A laser scanner looks out of a robot through a slot that runs round its nose. Line one half of that slot, so that nobody sees or reaches into the base; the same part, turned over, should serve the other half. Take x from the robot's middle, y from its middle line and z from the scan plane.

The slot is 63 mm high and ends at x 44 in a full radius. The skin has its side 274 mm out and bowed to a radius of 3500, its nose at x 340, a nose radius of 900 and corners of R132; from the slot's lower edge up it leans in by 1°. The scanner's 66 mm round head stands at x 290, y 0, comes up through the liner's floor, ends 21.5 mm above the scan plane, and must see 130° to each side of straight ahead. Behind it, a bracket's front face at x 250 has an M4 thread at y 35, z 0. The liner goes in from the side after the skin is on. No load but knocks; 100 a year.

The part is a deep, curved funnel with an outward lip, and at 100 a year a mould with slides makes no sense. Sintered PA12 gives the shape directly, with 2 mm walls, of which the slanting one grows to 2.7 mm at the rear, and is painted black.

The back wall runs flat along the bracket to y 40.5, then slants out to y 260 at x 44. This line stays behind the scanner's 130° ray. Roof and floor have a 68 mm round cut-out for the head, 1 mm clear all round. The roof has it only because the part is turned over: the head ends 7.4 mm below, and over a bare head one would look from low down through the hole into the base. So the designer of the scanner's mounting is asked for a black foam disc, 66 mm across and 9 mm thick, stuck on top of the head before the liners go in. It reaches 1.6 mm into the roof's hole and fills it to within 1 mm all round, and the liners slide in round it as they do round the head. The liner is 0.6 mm smaller than the slot on every side, so it slides in, and it stops 0.3 mm short of the middle line to leave room for its twin.

A 4 mm lip stands out of the skin along one long edge and round the rear end, and frames the slot. One 4.5 mm hole takes the screw into the bracket. Everything but the lip is symmetrical about the scan plane, so the turned part fits the other side. The price is that the lip lies along the lower edge on one side and the upper edge on the other, where the skin leans back and the lip stands out 5 mm.

The part in FreeCAD (millimetres):

```python
"""Slot liner. The left half of the black funnel round the scanner, about the scan plane; turned over it is the right half."""

import math
import FreeCAD as App
import Part
from FreeCAD import Vector

CLEAR = {3: 3.4, 4: 4.5, 5: 5.5, 6: 6.6, 8: 9}  # clearance holes, ISO 273
BASE_L = 680
BASE_W = 548
SIDE_R, CORNER_R, END_R = 3500, 132, 900
FLAT = 12  # a short straight between two rolled arcs
SLOT_X, SLOT_H, SLOT_LIP = 44, 63, 4
SCANNER_X = 250
SCANNER_W = 80
SCANNER_HEAD = 66
STAND_W = SCANNER_W
LINER_T, LINER_PLAY, LINER_SCREW_Y = 2, 0.6, 35


def sin(a):
    return math.sin(math.radians(a))


def cos(a):
    return math.cos(math.radians(a))


def corner_centre():
    a, b = (0, BASE_W / 2 - SIDE_R), (BASE_L / 2 - END_R, 0)
    ra, rb, d = math.hypot(SIDE_R - CORNER_R, FLAT), math.hypot(END_R - CORNER_R, FLAT), math.dist(a, b)
    turn = math.atan2(b[1] - a[1], b[0] - a[0]) - math.acos((ra * ra + d * d - rb * rb) / (2 * ra * d))
    return ra * math.cos(turn), a[1] + ra * math.sin(turn)


CORNER_X, CORNER_Y = corner_centre()
SIDE_A = math.degrees(math.atan2(CORNER_X, CORNER_Y + SIDE_R - BASE_W / 2) - math.atan2(FLAT, SIDE_R - CORNER_R))
END_A = math.degrees(math.atan2(CORNER_Y, CORNER_X + END_R - BASE_L / 2) - math.atan2(FLAT, END_R - CORNER_R))


def on_corner(angle, inset=0):
    return Vector(CORNER_X + (CORNER_R - inset) * cos(angle), CORNER_Y + (CORNER_R - inset) * sin(angle), 0)


def bulge(start, end, radius):
    """The short arc between two points, bulging to the right of the way."""
    chord = end - start
    rise = radius - math.sqrt(radius ** 2 - (chord.Length / 2) ** 2)
    middle = (start + end) * 0.5 + Vector(chord.y, -chord.x, 0) * (rise / chord.Length)
    return Part.Arc(start, middle, end).toShape()


def plan(inset=0.0):
    """The base seen from above: crowned sides and ends, blended by corner arcs."""
    side, end = on_corner(90 - SIDE_A, inset), on_corner(END_A, inset)
    side_arc = side + Vector(-cos(SIDE_A), sin(SIDE_A), 0) * FLAT
    end_arc = end + Vector(sin(END_A), -cos(END_A), 0) * FLAT
    half = [end_arc, end, side, side_arc]
    half += [Vector(-p.x, p.y, 0) for p in half[::-1]]
    ring = half + [Vector(-p.x, -p.y, 0) for p in half]
    edges = []
    for k, r in enumerate([CORNER_R, SIDE_R, CORNER_R, END_R] * 2):
        edges.append(Part.LineSegment(ring[2 * k], ring[2 * k + 1]).toShape())
        edges.append(bulge(ring[2 * k + 1], ring[(2 * k + 2) % 16], r - inset))
    return Part.Face(Part.Wire(edges))


def upright(face, low, high):
    return face.translated(Vector(0, 0, low)).extrude(Vector(0, 0, high - low))


def band(outer, inner, low, high):
    """An upright wall that follows the plan between two insets."""
    return upright(plan(outer), low, high).cut(upright(plan(inner), low, high))


def slot_outline(inset=0):
    """The slot seen from the side, about its mid height: a round end, then straight on past the base."""
    x, r = SLOT_X + SLOT_H / 2, SLOT_H / 2 - inset
    top, bottom = Vector(x, 0, r), Vector(x, 0, -r)
    end = Part.Arc(top, Vector(x - r, 0, 0), bottom).toShape()
    sides = Part.makePolygon([bottom, Vector(BASE_L, 0, -r), Vector(BASE_L, 0, r), top])
    return Part.Face(Part.Wire([end] + sides.Edges))


def across(face):
    """A side view drawn right through the base."""
    return face.translated(Vector(0, -BASE_W, 0)).extrude(Vector(0, 2 * BASE_W, 0))


LINER_KNEE, LINER_FLAT = BASE_W / 2 - 14, STAND_W / 2 + 0.5


def funnel(inset):
    mid = LINER_PLAY / 2 - inset
    points = [
        (SCANNER_X + inset, mid),
        (BASE_L, mid),
        (BASE_L, BASE_W),
        (SLOT_X, BASE_W),
        (SLOT_X, LINER_KNEE + 2 * inset),
        (SCANNER_X + inset, LINER_FLAT + inset / 3),
    ]
    area = Part.Face(Part.makePolygon([Vector(x, y, 0) for x, y in points + points[:1]]))
    body = upright(area, -SLOT_H, SLOT_H).common(upright(plan(-1 - inset), -SLOT_H, SLOT_H))
    return body.common(across(slot_outline(LINER_PLAY + inset)))


liner = funnel(0).cut(funnel(LINER_T))

# a lip stands out along its lower edge and round its end
rim = slot_outline(LINER_PLAY).cut(slot_outline(LINER_PLAY + SLOT_LIP))
lip = rim.translated(Vector(0, LINER_PLAY / 2, 0)).extrude(Vector(0, BASE_W, 0))
lip = lip.cut(Part.makeBox(2 * BASE_L, 2 * BASE_W, SLOT_H, Vector(SLOT_X + SLOT_H / 3, 0, 0)))
lip = lip.common(band(-SLOT_LIP, 0, -SLOT_H, SLOT_H))
liner = liner.fuse(lip).removeSplitter()

# the head fills the floor's hole, and a foam disc on the head the roof's
liner = liner.cut(Part.makeCylinder(SCANNER_HEAD / 2 + 1, 2 * SLOT_H, Vector(SCANNER_X + SCANNER_W / 2, 0, -SLOT_H)))
liner = liner.cut(Part.makeCylinder(CLEAR[4] / 2, 4 * LINER_T, Vector(SCANNER_X - 2 * LINER_T, LINER_SCREW_Y, 0), Vector(1, 0, 0)))

result = liner.removeSplitter()
Part.show(result)
```
